Close one end of a greenhouse cart's electronics body, and carry its controls and the battery's doorway. Positions are from the middle of the lower edge, seen from outside: right, up.

- The body's end is flat for 123 mm each side of the middle. M4 threads wait at ±112, at heights 48 and 133.
- The side walls' returns leave 204 mm open between them. There a lid gasket, 12 mm wide, must be met from below at height 168.5.
- Main switch and fuse holder, 22 mm, at (68, 92) and (28, 120); charge socket, 16 mm, at (68, 128). Each has a key, pointing up, against turning.
- A battery 88 wide and 110 high slides through, centred 46 left, its underside at height 28.
- The battery's door is held by two M4 thumb screws, 71.5 above and below (-46, 83.5).
- Damp air, dripping water. 20 a year.

This is a cover with many openings and little load, so 1 mm 5052 sheet is enough. Laser cutting makes every opening in one pass without tools, and powder coating protects it from the damp.

The face is 246 mm wide, the whole flat of the body's end. Its top edge is folded inward as a 15 mm flange, which gives the 12 mm gasket a full seat and stiffens the sheet above the doorway. The flange is 202 mm long, so it drops between the side walls' returns with 1 mm to spare at each end.

The doorway is 96 x 115 mm, which leaves the pack 4 mm at each side, 2 mm below and 3 mm above. Two 5.4 mm holes take clinch nuts for the thumb screws, as 1 mm sheet holds no thread. The round holes are 22.3 and 16.2 mm, each with a 3.2 mm notch at the top for the part's key. Nearly 15 mm of sheet stays between doorway and fuse hole.

The model, in build123d:

```python
"""Switch panel. It closes one end of the body, with main switch, fuse, charge socket and the battery's doorway.

In the model Y runs right and Z up, seen from outside. The constants are the cart's: their Y runs left, and their heights start 60 mm below the panel.
"""

from build123d import *

SKIN = 1  # side shells, end panels and door
CLEAR = {3: 3.4, 4: 4.5, 5: 5.5, 6: 6.6}  # clearance holes, ISO 273 medium
CLINCH_HOLE = {3: 4.2, 4: 5.4, 5: 6.4}
NOTCH_W = 3.2
NOTCH_DEPTH = 1.8
SIDES = (-1, 1)
RAIL = 20
FRAME_TOP = 252
FRAME_BOTTOM = FRAME_TOP - RAIL
BODY_BOTTOM = 60
LID_T = 0.8
LID_Z = FRAME_BOTTOM - LID_T
GASKET_GAP = 2.7
BODY_TOP, TOP_FLANGE, RETURN_Y = LID_Z - GASKET_GAP, 15, 102
PANEL_W = 246
PANEL_SCREW_Y = 112
PANEL_SCREW_Z = (108, 193)
PANEL_PART_Y = -68
SWITCH_Z = 152
SOCKET_Z = 188
SWITCH_HOLE = 22.3
SOCKET_HOLE = 16.2
FUSE_Y, FUSE_Z = -28, 180  # its cap unscrews from outside
BATTERY_Y = 46
DOOR_Y = BATTERY_Y
DOOR_Z = 143.5
DOORWAY = (96, 115)
DOOR_SCREW = 71.5


def folded(corners, thickness, radius):
    """The section of a bent sheet, from the corners of its centre line and the inside radius, or one radius for each bend."""
    points = [Vector(*p) for p in corners]
    radii = radius if isinstance(radius, tuple) else [radius] * (len(points) - 2)
    ways = [(b - a).normalized() for a, b in zip(points, points[1:])]
    lefts = [Vector(-w.Y, w.X) * thickness / 2 for w in ways]
    mitres = [lefts[0], *((a + b) / (1 + u.dot(v)) for a, b, u, v in zip(lefts, lefts[1:], ways, ways[1:])), lefts[-1]]
    with BuildSketch() as section:
        Polygon(*[p - m for p, m in zip(points, mitres)], *[p + m for p, m in zip(points, mitres)][::-1], align=None)
        for k, r in enumerate(radii, 1):
            for side in SIDES:
                inside = side * ways[k - 1].cross(ways[k]).Z > 0
                fillet(section.vertices().sort_by_distance(points[k] + mitres[k] * side)[0], r if inside else r + thickness)
    return section.sketch


def keyed_hole(d):
    """A panel hole with its notch on +X."""
    with BuildSketch() as hole:
        Circle(d / 2)
        Rectangle(d / 2 + NOTCH_DEPTH, NOTCH_W, align=(Align.MIN, Align.CENTER))
    return hole.sketch


def make_end_panel(openings=None):
    """Its origin is the middle of the lower edge, inside."""
    mid, top = SKIN / 2, BODY_TOP - BODY_BOTTOM
    with BuildPart() as panel:
        with BuildSketch(Plane.YZ) as face:
            Rectangle(PANEL_W, top - 3 * SKIN, align=(Align.CENTER, Align.MIN))
            fillet(face.vertices(), 3)
            with Locations(*[(s * PANEL_SCREW_Y, z - BODY_BOTTOM) for s in SIDES for z in PANEL_SCREW_Z]):
                Circle(CLEAR[4] / 2, mode=Mode.SUBTRACT)
        extrude(amount=SKIN)
        extrude(Plane.XZ * folded([(mid, top - TOP_FLANGE), (mid, top - mid), (SKIN - TOP_FLANGE, top - mid)], SKIN, SKIN), RETURN_Y - 1, both=True)
        if openings:
            extrude(Plane.YZ * openings, SKIN, mode=Mode.SUBTRACT)
    return panel.part


with BuildSketch() as openings:
    for y, z, d in ((PANEL_PART_Y, SWITCH_Z, SWITCH_HOLE), (PANEL_PART_Y, SOCKET_Z, SOCKET_HOLE), (FUSE_Y, FUSE_Z, SWITCH_HOLE)):
        with Locations((-y, z - BODY_BOTTOM)):
            add(keyed_hole(d), rotation=90)
    with Locations((-DOOR_Y, DOOR_Z - BODY_BOTTOM)):
        RectangleRounded(*DOORWAY, 3)
        with Locations(*[(0, s * DOOR_SCREW) for s in SIDES]):
            Circle(CLINCH_HOLE[4] / 2)

result = make_end_panel(openings.sketch)
```
